This bracket holds a mill's lid hinge on the chamber. Measure from the hinge axis, which is level. The chamber, a Ø186 cylinder, is 24 away at its nearest; its 2.3 mm stainless wall has water behind it and may not be drilled. A rim overhangs the wall, with its underside 1 above the axis. The lid's leaf has two ears, 48.5 apart inside. Its plate, 4.8 thick, lies 17 above the axis when shut, and its rear edge is 13 beyond the axis. The lid must stop at 108° on that edge; it then pulls with 3.3 N·m. The pin is Ø8 at the front and Ø10 at the rear. At the front, Ø20 disc springs on the pin press your part outward with 1,200 N against a Ø22 friction washer, 1 thick, on the ear. One per mill, 1,500 a year.

Two cheeks are needed, one beside each ear, and a back to weld to the wall. One 304 sheet, 3.42 thick, laser cut and bent to a U, gives all three.

The U is 46.5 wide outside. That leaves 1 mm at each ear, which the friction washer fills at the front. Round the pin the cheeks have a radius of 11, so the whole Ø22 washer is backed. The springs press on the other side of the same cheek, so their 1,200 N passes straight through it and does not bend it.

Below the pin each cheek has a straight shoulder, cut at the angle that the leaf's rear edge reaches at 108°. The edge lands flat, about 18.5 from the axis: 3.3 N·m / 0.0185 m = 180 N, or 9 MPa on the two contacts.

The back reaches up under the rim and is welded. The pin's holes are reamed in line after welding, so the lid lies flat.

CAD program (OpenSCAD, mm):

```openscad
// Hinge bracket. Its back is welded to the chamber's wall and up under the rim.

$fn = 96;
eps = 0.01;

FOOT_H = 15;
BASE_H = 47;
STEP_H = 5;
JACKET_H = 231.5;
JACKET_Z = FOOT_H + BASE_H + STEP_H;
JACKET_END_PLAY = 0.5;  // under the chamber, which seats on the motor alone
BOWL_Z = JACKET_Z + JACKET_H + JACKET_END_PLAY;
BOWL_H = 89;
BOWL_D = 186;
RIM_H = 10;
RIM_Z = BOWL_Z + BOWL_H;
HINGE_X = 117;
HINGE_Z = 377;
LID_OPEN = 108;
HINGE_T = 3.42;
HINGE_W = 58;
HINGE_R = 13;
HINGE_BEND = 4.5;
HINGE_PIN = 8;
HINGE_SHANK = 10;  // the pin steps up behind the front cheek
LEAF_T = 4.76;
THRUST_D = 22;
THRUST_T = 1;
CHEEK_R = THRUST_D / 2;
CHEEK_DROP = 36;
CHEEK_HEEL = 9;
CHEEK_W = HINGE_W - 2 * (LEAF_T + THRUST_T);
// the open leaf's rear edge lies flat on a shoulder of each cheek, this far along it from the pin
STOP_FROM = 14.5;
STOP_TO = 20;
SIDES = [-1, 1];

wall = BOWL_D / 2 - HINGE_X;
top = RIM_Z - RIM_H - HINGE_Z;

// A point of the closed leaf, once the lid is open.
function opened(x, y) = [
    x * cos(LID_OPEN) + y * sin(LID_OPEN),
    y * cos(LID_OPEN) - x * sin(LID_OPEN)
];

root = opened(HINGE_R, STOP_FROM);
nose = opened(HINGE_R, STOP_TO);

// A U's filled section: its back lies at x = back, with rounded corners, and it runs to x = reach.
module bay(width, back, reach, r) {
    hull() {
        translate([back + r, -width / 2])
            square([reach - back - r, width]);
        for (s = SIDES)
            translate([back + r, s * (width / 2 - r)])
                circle(r);
    }
}

// Section of a bent U: its back lies at x = back, and its legs run to x = reach.
module channel(width, back, reach, thick, bend) {
    difference() {
        bay(width, back, reach, bend + thick);
        bay(width - 2 * thick, back + thick, reach + eps, bend);
    }
}

// Side view of a cheek, with the pin at the origin.
module cheek() {
    // rounds the shoulder's root, the only inner corner
    offset(r = -0.5) offset(delta = 0.5)
        polygon([
            [0, top], [wall, top], [wall, -CHEEK_DROP], [-CHEEK_HEEL, -CHEEK_DROP],
            nose - [1, 3], nose, root, [CHEEK_R, 0]
        ]);
    circle(CHEEK_R);
}

// The hinge pin's hole in the front and the rear leg of a U.
module pin_holes(width) {
    for (s = SIDES)
        translate([0, s * width / 2, 0])
            rotate([90, 0, 0])
                cylinder(d = s < 0 ? HINGE_PIN : HINGE_SHANK, h = 2 * (HINGE_T + eps), center = true);
}

difference() {
    intersection() {
        rotate([90, 0, 0])
            linear_extrude(2 * CHEEK_W, center = true)
                cheek();
        linear_extrude(4 * CHEEK_DROP, center = true)
            channel(CHEEK_W, wall, STOP_TO, HINGE_T, HINGE_BEND);
    }
    pin_holes(CHEEK_W);
}
```
